A flat workshop cart has a rounded corner at each end of its sides, below the deck. This part closes that corner and ties the frame together there. Heights count down from the deck's underside.

- The deck's corner has a radius of 110 mm; the part follows it flush.
- Edge channels, 100 mm high with a 5 mm web, arrive from both sides and end where the curve begins.
- A capped 40 mm square tube arrives from each side at 434 mm, its outer face flush with the frame.
- Sheet skirts end at the same two lines and reach down to 465 mm. The corner should be closed to that depth.
- Pallets and trucks knock against it; it carries no share of the payload by design.
- Indoors, floors are mopped.
- 240 a year.

The corner has to be closed from the deck down to the skirts' lower edge and give two channels and two tubes something to be welded to. One curved strip does both, so I use 6 mm S235, laser-cut to 465 mm high and rolled to a quarter circle.

The outside radius is 110 mm, the same as the deck's. The middle of the strip lies at 107 mm, so the curve takes 107 x π/2 = 168 mm of the flat. Plate rolls leave up to about 100 mm straight at each end, so the flat is cut 368 mm wide, and the straight ends are trimmed off after rolling. The inside radius is 17 times the thickness, which mild steel takes cold without trouble.

The strip ends exactly where the curve does. Its straight edges therefore butt against the channels and the tubes' caps, and need no notches. At 6 mm it is close to the channel's 5 mm web, so the two heat evenly in the weld, and it stands up to knocks better than the sheet skirts beside it. Mild steel rusts where floors are mopped, so the strip is painted with the frame after welding.

The model, in CadQuery:

```python
"""Corner post. z = 0 is its lower edge and z points up, so the deck's underside is at z = 465; the curve's middle is on the z axis. DECK_Z, UNDER_DECK, BAND_Z and SKIRT_Z are heights over the floor."""

import cadquery as cq

CORNER_R = 110
DECK_Z, DECK_T = 550, 8
UNDER_DECK = DECK_Z - DECK_T
CORNER_T = 6
BAND_H = 100
BAND_Z = UNDER_DECK - BAND_H
SKIRT_H = 365
SKIRT_Z = BAND_Z - SKIRT_H

post_h = UNDER_DECK - SKIRT_Z

result = (
    cq.Workplane("XY")
    .circle(CORNER_R)
    .circle(CORNER_R - CORNER_T)
    .extrude(post_h)
    .intersect(cq.Workplane("XY").box(CORNER_R, CORNER_R, post_h, centered=False))
)
```
